- Fixed stub axle on which one side of a tilting camera ball turns.
- Datum: outer face of the yoke arm. The arm is 3.04 mm thick, with a 14.1 mm hole on the axis and two M3 threads 12 mm either side of it.
- The ball's side lies 5.04 mm inboard of the datum. It holds a 12 × 21 × 5 mm ball bearing flush with that side.
- The stub goes in from outside, after the ball is between the arms.
- Camera leads run along the axis in an insulating sleeve of 9 mm outside diameter and turn up 11 mm outboard of the datum.
- Load: half of a 2 kg ball at 4 g, 39 N. Slow tilting through 100°.
- Annual need: 20.

Since the stub enters from outside, nothing inboard of its flange may exceed the arm's 14.1 mm hole. That gives three steps: a 32 mm flange against the arm, a 14 mm spigot through it, and a 12 mm journal in the bearing. The step from 14 to 12 mm lies at the ball's side, so it bears on the bearing's inner ring and sets the ball's place along the axis.

The 9 mm bore takes the sleeve for the leads and leaves a 1.5 mm wall in the journal, ample for 39 N. The journal is 6 mm long for the 5 mm bearing, with a lead-in at its end.

The flange is only 2.5 mm thick, so the screw heads stay clear of the leads where they turn. Two 3.4 mm holes match the arm's threads. It is turned from 6061-T6 bar, which keeps journal, spigot and bore concentric.

The part in CadQuery (millimetres):

```python
"""Trunnion: z points inboard along the tilt axis, 0 at the ball's centre; the datum, the yoke arm's outer face, is at z = -51.04."""

import cadquery as cq

ALU_SHEET = 3.04
CLEAR = {3: 3.4, 4: 4.5, 5: 5.5, 6: 6.6, 8: 8.4}  # clearance holes by screw size
BALL_HALF = 46
YOKE_HALF = 48
TRUNNION_SCREWS = [(-12, 0), (12, 0)]
PAN_BEARING = (12, 21, 5)  # 6801
JOURNAL = PAN_BEARING[0]
CABLE_BORE = 9
AXLE_SPIGOT = 14


def turned(outside, inside):
    """A round piece about z from its outside and its bore, each as (diameter, z) rising."""
    return (
        cq.Workplane("XZ")
        .polyline([(d / 2, z) for d, z in outside + inside[::-1]])
        .close()
        .revolve(360, (0, 0), (0, 1))
    )


YOKE_OUT = YOKE_HALF + ALU_SHEET
TRUNNION = [(32, -YOKE_OUT - 2.5), (32, -YOKE_OUT), (AXLE_SPIGOT, -YOKE_OUT), (AXLE_SPIGOT, -BALL_HALF), (JOURNAL, -BALL_HALF), (JOURNAL, 5.6 - BALL_HALF), (JOURNAL - 0.8, 6 - BALL_HALF)]
low, high = TRUNNION[0][1], TRUNNION[-1][1]

result = (
    turned(TRUNNION, [(CABLE_BORE + 0.6, low), (CABLE_BORE, low + 0.3), (CABLE_BORE, high - 0.3), (CABLE_BORE + 0.6, high)])
    .faces("<Z")
    .workplane(origin=(0, 0, low))
    .pushPoints(TRUNNION_SCREWS)
    .hole(CLEAR[3], -YOKE_OUT - low)
)
```
